Three indicator lights show through the roof of a window cleaning robot. Each needs a part that brings the light of an LED on the board to the surface.
- Datum: the roof's outer face, on the light's axis. The roof is 2 mm thick and has a 5 mm hole.
- The board's face is 8.4 mm below the datum, with the LED on the axis. Keep at least 1.5 mm clear above the board.
- The lights stand 10.5 mm apart, and each must be readable by itself.
- The outside is flush and sees spray and fingers; a finger must not push the part in.
- Two are clear and one is red, all of one shape: 90,000 a year.

The gap between roof and LED would let light spread to the next indicator. So the lens carries its own light pipe, about 3 mm across, which ends 2 mm above the board and takes in the light close to its source.

The head is 4.8 mm across in the 5 mm hole, and its edge is rounded by 0.3 mm. Under the roof a shoulder 6.8 mm across and 1 mm thick sets the head flush and gives the glue a hidden face. That glue is what resists a finger.

Polycarbonate is clear and tough, and one mould serves both colours. The part is round throughout, so it can go in at any angle. The gate sits on the shoulder, where its mark can't be seen.

The model, in CadQuery:

```python
"""Lens. The datum, the roof's outer face, is at z = 64, and z points outward."""

import cadquery as cq

TOP_Z = 64
LENS_D = 5
WALL = 2
ROOF_Z = TOP_Z - WALL
BOARD_Z = 54
BOARD_T = 1.6
BOARD_TOP = BOARD_Z + BOARD_T

r, foot = LENS_D / 2 - 0.1, BOARD_TOP + 2

# The light pipe and its shoulder lie under the roof
lens = (
    cq.Workplane("XZ")
    .polyline([(0, foot), (1.5, foot), (1.6, ROOF_Z - 1), (r + 1, ROOF_Z - 1), (r + 1, ROOF_Z), (r, ROOF_Z), (r, TOP_Z), (0, TOP_Z)])
    .close()
    .revolve(360, (0, 0), (0, 1))
    .faces(">Z")
    .edges()
    .fillet(0.3)
)

result = lens
```
